A catamaran's aluminium crossbeam, a 30 mm square tube, must be joined to the deck of a moulded polyethylene float, which may differ in length by 1 % and grows in the sun. Measured fore and aft from the beam's centreline, the deck has M8 threads at 40 mm ahead and astern; each screw clamps a sleeve of 11 mm outside diameter and 5.5 mm length under a washer of 23 mm, and the joint must be able to shift 9 mm each way fore and aft and 2 mm across. The float pushes up with at most 370 N, or hangs from the joint with 60 N when the craft is craned, while a frame above keeps the beam from tipping; it is always damp, and 200 are needed a year.

The joint has to hold the float to the beam but let it slide, so this is a flat plate with two slots, welded under the beam. It is laser-cut from 5 mm 5052-H32; the 5.5 mm sleeves pass through it and leave half a millimetre to spare for the coat and for sliding.

Each slot follows from the sleeve: 11 + 2 × 2 = 15 mm wide and 11 + 2 × 9 = 29 mm long. At full travel a washer's edge still stays 4.5 mm from the beam's face, which leaves room for a weld. The plate is 122 mm long, so 6.5 mm of metal closes each slot, and 45 mm wide, so the washer bears on both sides.

The deck pushes up on the whole plate, which reaches 46 mm beyond the beam fore and aft. At worst all 370 N come at its two ends: 185 N at 46 mm make 8.5 N m on 45 × 5 mm, or about 45 MPa. 5052 softened by the weld yields at 65 MPa or more, so the plate holds. A hanging float puts 30 N on each screw, at full travel 34 mm from the beam: 1.0 N m on 45 × 5 mm, or about 5 MPa. The corners are rounded to 8 mm.

CAD program (build123d, mm):

```python
"""Beam foot."""

from build123d import *

FOOT_W, FOOT_L, FOOT_T, FOOT_R, FOOT_BOLT_Y = 45, 122, 5, 8, 40
FOOT_SLEEVE_D = 11
FOOT_TRAVEL, FOOT_SWAY = 9, 2  # each way: along, 5.2 for 1 % of shrinkage, 2.3 for 30 K and 1.5 for the frame; across, for a bowed float

with BuildPart() as foot:
    with BuildSketch():
        RectangleRounded(FOOT_W, FOOT_L, FOOT_R)
        with GridLocations(0, 2 * FOOT_BOLT_Y, 1, 2):  # slots take up the float's scatter and its growth in the sun
            RectangleRounded(FOOT_SLEEVE_D + 2 * FOOT_SWAY, FOOT_SLEEVE_D + 2 * FOOT_TRAVEL, FOOT_SLEEVE_D / 2, mode=Mode.SUBTRACT)
    extrude(amount=FOOT_T)

result = foot.part
```
